One of two rods on which a treatment chair's foot pad slides, this one also holds the pad at home and at 28 and 56 mm out. Measure from the stop face that the rod's inner end touches at home. The pad's post, with a 16.03 mm bore, is centred at 282 mm, is 30 mm long and is fixed by a 5 mm cross pin. Two plastic sleeves with slots 16.4 mm high guide the rod at 85 to 105 and 201 to 221 mm.

From below, a sprung 8 mm catch pin at 70 mm must stop the pad from sliding out, against up to 800 N, yet let it be pushed in by hand. Two ball plungers, with 4.5 mm balls, also press from below, at 167 and 195 mm. Drawn out, the pad puts 150 N on the rod, 132 mm beyond the outer sleeve. It needs a wipeable finish; 1,000 a year.

The catch decides the shape. Three notches, 14, 42 and 70 mm from the inner end, are cut 4 mm deep across the underside. Each has a square face toward the inner end, which meets the pin when the pad tries to leave, and a 30° ramp on the other side, which presses the pin down as the pad goes in. The floor is 8.5 mm long for the 8 mm pin.

Four 90° grooves, 28 mm apart from 111 to 195 mm, serve both ball plungers in all three places, because the plungers are one step apart too.

The rod is structural steel, ground to 15.95 mm and chromed to fit its post. Bending is 150 N x 132 mm = 20 Nm; even a plain 14 mm bar, less than what a groove leaves, would see only 74 MPa. The deep notches sit at the inner end, where bending is small.

It is 297 mm long, ending flush with the post, with a 5 mm cross hole at 282 mm and chamfered ends.

The part in CadQuery (millimetres):

```python
"""Foot rod. Each notch meets the catch with a square face on the way out, and with a ramp on the way in.

The rod is drawn along z from its inner end, with its underside toward +x. CATCH_X, DETENT_X, FOOT_BAR_X, LEG_TUBES_X and
FOOT_ROD_SPAN count from a point 105 mm further in than the stop face, with the pad 28 mm out.
"""

import math
import cadquery as cq

SHAFT_PLAY = 0.05
FOOT_STEP = 28
FOOT_BAR_X = 415
FOOT_BAR = (30, 8, 452)
FOOT_ROD_BAR = 16
POST_PIN = 5
FOOT_ROD = FOOT_ROD_BAR - SHAFT_PLAY
CATCH_X = 175
TOOTH_FLOOR, TOOTH_SPAN, TOOTH_RAMP = 4, (-5, 3.5), 30  # the catch's notches: floor, from the axis; from the square face to the ramp, about the pin's middle; degrees
DETENT_X = 272  # the first ball plunger; the second lies a step further out
DIMPLE = 3.6
LEG_TUBES_X = (90, 235)
FOOT_ROD_SPAN = (LEG_TUBES_X[0] + FOOT_BAR[0] / 2 + FOOT_STEP, FOOT_BAR_X + FOOT_BAR[0] / 2)
TEETH, DIMPLES = ([x - FOOT_ROD_SPAN[0] + k * FOOT_STEP for k in range(-1, last + 1)] for x, last in ((CATCH_X, 1), (DETENT_X, 2)))  # from the rod's end


def slide_rod(d, span):
    return cq.Workplane("XY").circle(d / 2).extrude(span[1] - span[0]).edges("%CIRCLE").chamfer(1)


def make_guide_rod():
    pin_hole = (
        cq.Workplane("XZ")
        .center(0, FOOT_BAR_X - FOOT_ROD_SPAN[0])
        .circle(POST_PIN / 2)
        .extrude(FOOT_ROD, both=True)
    )
    return slide_rod(FOOT_ROD, FOOT_ROD_SPAN).cut(pin_hole)


(face, ramp), deep = TOOTH_SPAN, FOOT_ROD_BAR / 2 - TOOTH_FLOOR
notch = (
    cq.Workplane("XZ")
    .polyline([(0, face), (deep, face), (deep, ramp + deep / math.tan(math.radians(TOOTH_RAMP))), (0, ramp)])
    .close()
    .extrude(FOOT_ROD, both=True)
)
dimples = (
    cq.Workplane("XZ")
    .pushPoints([(FOOT_ROD / 2, z) for z in DIMPLES])
    .polygon(4, DIMPLE)
    .extrude(FOOT_ROD, both=True)
)

part = make_guide_rod().cut(dimples)
for z in TEETH:
    part = part.cut(notch.translate((TOOTH_FLOOR, 0, z)))

result = part
```
